- Fixed iron pole of an AC solenoid in an air valve. It attracts the plunger, vents the pilot air and carries the coil's nut.
- Datum: its pole face; distances run outward.
- Plunger: 7.1 mm, 0.6 mm away at rest. A sprung rubber pad lies 0.4 mm deep in a 1.8 mm hole in its face. The vent through this part must shut on that pad after 0.25 mm of lift.
- A copper ring, 6.2 x 4.2 x 1.2 mm, must sit in the pole face to keep some pull as the current passes zero.
- Guide tube: 7.2 mm bore, 0.4 mm soft wall, ending at 11.1 mm. That end must set this part's position.
- Steel flux sleeve: 8.1 mm bore, from 11.4 to 13.4 mm. The coil slides off over this part.
- Nut: M7 x 0.75, starting at 13.4 mm; 0.6 N·m, or about 430 N of pull.
- Air at 12 bar proof must not pass between tube and core.
- 200,000 a year.

This part is magnet, vent and bolt in one. I turn it from annealed 430 stainless, which carries flux and needs no plating. Pole face and collar are cut in one chucking, because the distance between them sets the lift.

The 8 mm collar stops on the tube's end and reaches into the flux sleeve. The M7 thread beyond it lets the coil slide off.

A nozzle stands 0.75 mm out of the pole face. With 0.6 mm of gap and 0.4 mm of recess, it meets the pad after 0.25 mm. Its 0.8 mm bore opens to 1.5 mm further out.

The copper ring lies 0.15 mm below the face under a staked lip, so the iron meets first.

The tube is crimped into a groove 0.29 mm deep with two flats, which take pull and torque. The O-ring has a cord of only 0.8 mm: its shallow groove leaves 25.6 mm² of iron. The nut's 430 N gives 17 MPa there.

The part in build123d (millimetres):

```python
"""Core. Pole face at z = 0, with the vent's nozzle; a lip is staked over the shading ring.
The collar stops on the tube's end, which sets the lift; it reaches 0.9 mm into the flux sleeve, and leads the coil on."""

from build123d import *

BODY_L = 42.5
END = BODY_L / 2
HOUSING_L = 18.5
PLUNGER_AT = 13.5
PLATE_X = -END - HOUSING_L
TUBE_D = 8
TUBE_BORE = 7.2
TUBE_L = 22.7
BEAD_AT, BEAD_W, BEAD_DEPTH, CRIMP_AF = 18, 2, 0.3, 6
LIFT = 0.6
PLUNGER_L = 16
POLE_T = 0.4
OVERTRAVEL = 0.35
NOZZLE_L = POLE_T + OVERTRAVEL
PLUNGER_X = -END - PLUNGER_AT
CORE_X = PLUNGER_X - PLUNGER_L - LIFT
CORE_L = 17.5
CORE_THREAD = 7
CORE_THREAD_L = 4
CORE_D, CORE_RING_AT, CORE_GROOVE_D, CORE_GROOVE_W, LEAD_IN = 7.18, 9.5, 5.9, 1.1, 0.3  # a shallow groove leaves iron for the flux
CORE_BEAD_AT, CORE_SHOULDER = BEAD_AT - (PLATE_X - CORE_X), TUBE_L - (PLATE_X - CORE_X)
RELIEF_W, RELIEF_D, VENT_D, VENT_SEAT, NOZZLE_ROOT, VENT_BORES = 1.2, 6, 0.8, 1.2, 1.4, [(2.5, 2), (1.5, 14)]
SHADE_D, SHADE_BORE, SHADE_DEPTH, SHADE_T, SHADE_LIP = 6.2, 4.2, 1.35, 1.2, 0.2
SHADING_RING = (SHADE_D, SHADE_BORE, SHADE_T)
CUT = Mode.SUBTRACT


def turned(section):
    """A round shape from its half section, given as (diameter, z)."""
    with BuildPart() as p:
        with BuildSketch(Plane.XZ):
            with BuildLine():
                Polyline([(d / 2, z) for d, z in dict.fromkeys(section)], close=True)
            make_face()
        revolve(axis=Axis.Z)
    return p.part


def groove(d, root, z, width, slope=0):
    """The four corners of a groove in a half section."""
    return [(d, z - width / 2), (root, z - width / 2 + slope), (root, z + width / 2 - slope), (d, z + width / 2)]


def drilled(d, depth):
    """A blind hole below z = 0, with the drill's point."""
    return turned([(0, d / 4), (d, d / 4), (d, -depth), (0, -depth - 0.3 * d)])


def ring(outside, bore, length):
    return turned([(bore, 0), (outside, 0), (outside, length), (bore, length)])


def crimp_flats(across, width, z):
    return [Pos(s * (across + TUBE_D) / 2, 0, z) * Pos(-TUBE_D / 2, -TUBE_D / 2, -width / 2) * Solid.make_box(TUBE_D, TUBE_D, width) for s in (1, -1)]


def make_shading_ring():
    return ring(*SHADING_RING)


lip = SHADE_LIP

thread_end = CORE_L - CORE_THREAD_L
collar_end = thread_end - RELIEF_W
with BuildPart() as p:
    add(turned([(VENT_D, -NOZZLE_L), (VENT_SEAT, -NOZZLE_L), (NOZZLE_ROOT, 0), (CORE_D - 0.2, 0), (CORE_D, 0.1),
                *groove(CORE_D, TUBE_BORE - 2 * BEAD_DEPTH, CORE_BEAD_AT, BEAD_W, BEAD_DEPTH),
                *groove(CORE_D, CORE_GROOVE_D, CORE_RING_AT, CORE_GROOVE_W),
                (CORE_D, CORE_SHOULDER), (TUBE_D, CORE_SHOULDER), (TUBE_D, collar_end - LEAD_IN), (TUBE_D - 2 * LEAD_IN, collar_end),
                (RELIEF_D, collar_end), (RELIEF_D, thread_end), (CORE_THREAD, thread_end),
                (CORE_THREAD, CORE_L - 0.6), (CORE_THREAD - 1.2, CORE_L), (VENT_D, CORE_L)]))
    add(crimp_flats(CRIMP_AF, BEAD_W - 2 * BEAD_DEPTH, CORE_BEAD_AT), mode=CUT)
    for bore in VENT_BORES:
        add(Pos(0, 0, CORE_L) * drilled(*bore), mode=CUT)
    add(ring(SHADE_D, SHADE_BORE + 2 * lip, SHADE_DEPTH), mode=CUT)
    add(Pos(0, 0, SHADE_DEPTH - SHADE_T) * make_shading_ring(), mode=CUT)

result = p.part
```
